This yoke closes the underside of a hinged pipe cutter and carries two of its cutting wheels. Positions are (x, y) from the tool's centre line and the line through the wheel centres, with the pipe on the +y side.

- Wheels: 43 mm across, hubs 19.90 wide, at (±59, 0), on 9.95 mm pins. Each pin has a 16 mm head, 12.5 across its flats, that must not turn. Head and retaining ring span 37 mm.
- Each wheel presses with 5.8 kN, 0.58 of it in -y and 0.81 outward.
- Frame legs, 19.86 thick, enter at both ends.
- Hinge at (109, 42): a 9.97 mm bolt with a 10.04 land, clamping length 31.3. It opens 142 degrees past a 182 mm pipe.
- Catch pin at (-109, 42): 10.01 x 50 mm. Hooks grip it 18.5 to 25 mm either side of the mid-plane.
- The pipe's underside comes down to y = -17.
- 2,000 a year, used in mud.

Ductile iron, sand cast, suits a forked shape like this, with milling only where parts run. The arms are 34 mm thick, so a 20.00 mm slot leaves 7 mm cheeks. Fork and wheel pocket are one continuous slot on each side, cut with a 90 mm side cutter.

Between the arms a 26 mm thick bow drops clear of the pipe, from y = -29 to -70 at the middle. There the wheels' downward push (3.4 kN x 50 mm) and outward push (4.7 kN x 50 mm) bend it opposite ways. About 65 N m is left, under 20 MPa with the direct pull.

Raised bosses bring the pin span to 39 mm, less a 2 mm slot, 13 wide, that holds the flatted head.

At the hinge, spot faces set the fork to 31.0 mm, 0.3 under the bolt's clamping length, so the nut cannot pinch it. The hinge ear is 4 mm lower than the other to clear the pipe. The catch pin is tight in the front cheek (9.97) and slips in the back one (10.03), so pressing it in does not close the fork.

The model, in FreeCAD:

```python
"""Lower yoke."""

import math

import FreeCAD as App
import Part
from FreeCAD import Vector

DRAFT = 1.5
STOCK = 2  # on faces that are machined
EDGE_R, BREAK = 2, 0.5  # cast and machined edges
BODY_HALF = 17  # half the thickness of the arms
SLOT_W = 20  # forks and wheel pockets
DISC_D = 90  # the slots follow the side cutter's rim
PIN_D = 10  # holes of the wheel pins and the hinge bolt
DOWEL_HOLE = 9.97
DOWEL_SLIP = 10.03  # the catch pin slips through the back cheek and is tight in the front one only, so that it can't pinch the fork
WHEEL_X = 59
PAD_D, PAD_HALF = 21, 19.5  # bosses of the pins
SEAT_W, SEAT_DEPTH = 13, 2  # seat of a wheel pin's head
POCKET_AT = (54, 22)  # centre of a wheel pocket's arc
PIVOT_X, PIVOT_Y = 109, 42  # hinge bolt; the catch pin mirrors it
LEG_X = 124
LATCH_EAR, HINGE_EAR = 64, 60  # the hinge ear is 4 lower, so that it swings clear of a 182 mm pipe
LATCH_ARM, HINGE_ARM = ([(37, -21, 3), (56, -44, 6), (73, -33, 30), (LEG_X, 18, 12), (LEG_X, ear, 15), (93, ear, 15), (93, 31, 30), (77, 13.5, 30), (51, 7, 8), (48.5, -11, 20)]
                        for ear in (LATCH_EAR, HINGE_EAR))
BOW_HALF, BOW_ROUND = 13, 10
BOW_OUT, BOW_IN = [(-76, -28), (0, -70), (76, -28)], [(48, -16), (0, -29), (-48, -16)]
BOW_ENDS = [(20, -4), (90, -34), (90, -80), (-90, -80), (-90, -34), (-20, -4)]  # the bow ends inside the arms
FORK_Y, FORK_REACH = 49, 27  # arcs of the fork's floor, to each side of the pivot
BOLT_SPOT_D, BOLT_HALF = 16, 15.5


def pair(x, y):
    return [(-x, y), (x, y)]


def flipped(corners):
    return [(-x, y, r) for x, y, r in reversed(corners)]


def edges_at(shape, z):
    return [e for e in shape.Edges if abs(e.CenterOfMass.z - z) < 0.01]


def outline(corners, inset, z):
    """Counterclockwise outline with rounded corners, moved inwards by inset."""
    points = [Vector(x, y, z) for x, y, _ in corners]
    arcs = []
    for i, (_, _, r) in enumerate(corners):
        before = points[i] - points[i - 1]
        after = points[(i + 1) % len(points)] - points[i]
        n1 = Vector(-before.y, before.x, 0).normalize()
        n2 = Vector(-after.y, after.x, 0).normalize()
        bend = math.copysign(r, before.cross(after).z)  # negative in a hollow corner
        centre = points[i] + (n1 + n2) * (bend / (1 + n1.dot(n2)))
        arcs.append([centre + n * (inset - bend) for n in (n1, (n1 + n2).normalize(), n2)])
    edges = []
    for arc, following in zip(arcs, arcs[1:] + arcs[:1]):
        edges.append(Part.Arc(*arc).toShape())
        edges.append(Part.LineSegment(arc[2], following[0]).toShape())
    return Part.Wire(edges)


def arm(corners):
    """The upper half of a cast arm, drafted from the parting plane, with a rounded rim."""
    inset = BODY_HALF * math.tan(math.radians(DRAFT))
    body = Part.makeLoft([outline(corners, 0, 0), outline(corners, inset, BODY_HALF)], True, True)
    return body.makeFillet(EDGE_R, edges_at(body, BODY_HALF))


def pad(centre, d, half, draft=DRAFT):
    top = d / 2 - half * math.tan(math.radians(draft))
    return Part.makeCone(d / 2, top, half, Vector(*centre, 0))


def arc_circle(arc):
    """Centre and diameter of an arc that is symmetric about the Y axis and lowest in its middle."""
    (x, y), (_, low) = arc[:2]
    r = (x**2 + (y - low) ** 2) / (2 * (y - low))
    return (0, low + r), 2 * r


def pin_seats():
    """What is cut at the two wheel pins: both faces of the bosses, the hole, and the slot for the flatted head."""
    cuts = []
    for x, y in pair(WHEEL_X, 0):
        cuts.append(Part.makeCylinder(PIN_D / 2, 2 * PAD_HALF, Vector(x, y, -PAD_HALF)))
        for side in (1, -1):
            cuts.append(
                Part.makeCylinder(
                    PAD_D / 2 + 1, 2 * STOCK, Vector(x, y, side * PAD_HALF), Vector(0, 0, side)
                )
            )
        cuts.append(
            Part.makeBox(
                SEAT_W,
                PAD_D + 1,
                SEAT_DEPTH,
                Vector(x - SEAT_W / 2, y - (PAD_D + 1) / 2, -PAD_HALF),
            )
        )
        cuts.append(
            Part.makeCone(PIN_D / 2 + BREAK, PIN_D / 2, BREAK, Vector(x, y, SEAT_DEPTH - PAD_HALF))
        )
    return cuts[0].multiFuse(cuts[1:])


def yoke_casting():
    """A thin, well rounded bow between two thick arms."""
    yoke = pad(*arc_circle(BOW_OUT), BOW_HALF)
    yoke = yoke.makeFillet(BOW_ROUND, edges_at(yoke, BOW_HALF))
    ends = Part.makePolygon([Vector(x, y, -2 * BOW_HALF) for x, y in BOW_ENDS + BOW_ENDS[:1]])
    yoke = yoke.common(Part.Face(ends).extrude(Vector(0, 0, 4 * BOW_HALF)))
    yoke = yoke.cut(pad(*arc_circle(BOW_IN), BOW_HALF, -DRAFT)).removeSplitter()
    rims = [e for e in edges_at(yoke, BOW_HALF) if isinstance(e.Curve, Part.Circle)]
    yoke = yoke.makeFillet(EDGE_R, [max(rims, key=lambda e: e.CenterOfMass.y)])

    # the arms, and the roots where they rise from the flat of the bow
    yoke = yoke.fuse(arm(HINGE_ARM)).fuse(arm(flipped(LATCH_ARM))).removeSplitter()
    roots = [e for e in edges_at(yoke, BOW_HALF) if abs(e.CenterOfMass.x) > 30]
    yoke = yoke.makeFillet(EDGE_R, roots)

    # the bosses, and the roots where they rise from the arms
    for xy in pair(WHEEL_X, 0):
        yoke = yoke.fuse(pad(xy, PAD_D, PAD_HALF + STOCK))
    yoke = yoke.removeSplitter()
    root_r = PAD_D / 2 - BODY_HALF * math.tan(math.radians(DRAFT))
    roots = [
        e
        for e in edges_at(yoke, BODY_HALF)
        if isinstance(e.Curve, Part.Circle) and abs(e.Curve.Radius - root_r) < 0.01
    ]
    yoke = yoke.makeFillet(EDGE_R, roots)
    return yoke.fuse(yoke.mirror(Vector(0, 0, 0), Vector(0, 0, 1))).removeSplitter()


# wheel pocket and fork of one side
start = Vector(*POCKET_AT, -SLOT_W / 2)
end = Vector(PIVOT_X - FORK_REACH, FORK_Y, -SLOT_W / 2)
along = (end - start).normalize() * (DISC_D / 2)
across = Vector(-along.y, along.x, 0)
pocket = Part.Wire(
    [
        Part.LineSegment(start - across, end - across).toShape(),
        Part.Arc(end - across, end + along, end + across).toShape(),
        Part.LineSegment(end + across, start + across).toShape(),
        Part.Arc(start + across, start - along, start - across).toShape(),
    ]
)
slots = (
    Part.Face(pocket)
    .extrude(Vector(0, 0, SLOT_W))
    .fuse(Part.makeCylinder(DISC_D / 2, SLOT_W, Vector(PIVOT_X + FORK_REACH, FORK_Y, -SLOT_W / 2)))
    .removeSplitter()
)

yoke = yoke_casting().cut(slots).cut(slots.mirror(Vector(0, 0, 0), Vector(1, 0, 0))).cut(pin_seats())

# catch pin and hinge bolt
yoke = yoke.cut(Part.makeCylinder(DOWEL_HOLE / 2, 2 * BODY_HALF, Vector(-PIVOT_X, PIVOT_Y, 0)))
yoke = yoke.cut(
    Part.makeCylinder(DOWEL_SLIP / 2, 2 * BODY_HALF, Vector(-PIVOT_X, PIVOT_Y, -2 * BODY_HALF))
)
yoke = yoke.cut(
    Part.makeCylinder(PIN_D / 2, 4 * BODY_HALF, Vector(PIVOT_X, PIVOT_Y, -2 * BODY_HALF))
)
for side in (1, -1):
    yoke = yoke.cut(
        Part.makeCylinder(
            BOLT_SPOT_D / 2,
            2 * STOCK,
            Vector(PIVOT_X, PIVOT_Y, side * BOLT_HALF),
            Vector(0, 0, side),
        )
    )

result = yoke.removeSplitter()
Part.show(result)
```
